A flat stay stops a cabinet door at 118°, and this part gives the stay its pivot on the door. The pivot stands 27 mm behind the inside of the door's steel skin and 235 mm from the hinge axis, measured across the door; a sleeve of 10 mm diameter, on which the stay turns, stands on a level face 11 mm below the upper edge of the frame's opening, under which stay and screw head must pass, and a stiffening rail on the skin begins 23.5 mm below that edge. Allow for 100 N on the door's free edge, 781 mm from the hinge axis: the stay's line passes the axis at 130 mm, so it pulls level with 100 × 781 / 130 = 600 N, at about eye height beside whoever works there; 500 a year.

The pull is level, so the metal should lie level too and take it in its own plane. I use an angle of 2 mm DC01, laser-cut and folded once, welded to the door's skin and coated with it.

The level plate is 40 mm wide and reaches 37 mm from the skin, 10 mm past the pivot. If the full 600 N acts across it, the root sees 600 × 27 / (2 × 40² / 6) = 30 N/mm², which DC01 bears easily.

The leg on the skin folds downward, which leaves the space above the plate to the stay. It is 12 mm high, since the stiffening rail starts 12.5 mm below the plate's top.

A 4.3 mm hole lets a 5.5 mm tapping screw cut its own thread through sleeve and stay, so no nut is needed below. The screw is 13 mm long and passes only 3 mm of sleeve, 1.6 mm of washer and 2 mm of plate, so its end stands 13 − 6.6 = 6.4 mm out below, at eye height. A pointed screw would leave a bare point there, so I use a 5.5 × 13 with a flat end (form F). The cabinet's other screws of this size are pointed, and the parts list still counts this one among them: it needs a line of its own there, or a pointed one will be fitted. The two free corners stand at eye height when the door is open, and are rounded to 8 mm.

The model, in FreeCAD:

```python
"""Stay bracket.

The origin is the pivot, on top of the level plate; the inside of the door's
skin lies at y = -27, and z points up.
"""

import math

import FreeCAD as App
import Part
from FreeCAD import Vector

PLATE = 2
PILOT = 4.3  # for a 5.5 x 13 tapping screw with a flat end, which stands out below
SEAL_GAP = 5
STAY_ON_DOOR = (150, 22)
STAY_W = 20


def bend(y, z, r):
    """A quarter arc about (y, z), from its top to its -y side."""
    d = r * math.sqrt(0.5)
    return Part.Arc(
        Vector(-STAY_W, y, z + r),
        Vector(-STAY_W, y - d, z + d),
        Vector(-STAY_W, y - r, z),
    ).toShape()


def line(a, b):
    return Part.makeLine(Vector(-STAY_W, *a), Vector(-STAY_W, *b))


skin = -STAY_ON_DOOR[1] - SEAL_GAP
r = PLATE  # the inside radius
y, z = skin + PLATE + r, -PLATE - r  # centre of the bend

section = Part.Wire([
    line((STAY_W / 2, 0), (y, 0)),
    bend(y, z, r + PLATE),
    line((skin, z), (skin, -12)),
    line((skin, -12), (skin + PLATE, -12)),
    line((skin + PLATE, -12), (skin + PLATE, z)),
    bend(y, z, r),
    line((y, -PLATE), (STAY_W / 2, -PLATE)),
    line((STAY_W / 2, -PLATE), (STAY_W / 2, 0)),
])
part = Part.Face(section).extrude(Vector(2 * STAY_W, 0, 0))

corners = [
    e for e in part.Edges
    if abs(e.CenterOfMass.x) > STAY_W - 0.01 and e.CenterOfMass.y > STAY_W / 2 - 0.01
]
part = part.makeFillet(8, corners)
part = part.cut(Part.makeCylinder(PILOT / 2, PLATE + 2, Vector(0, 0, -PLATE - 1)))

result = part
Part.show(result)
```
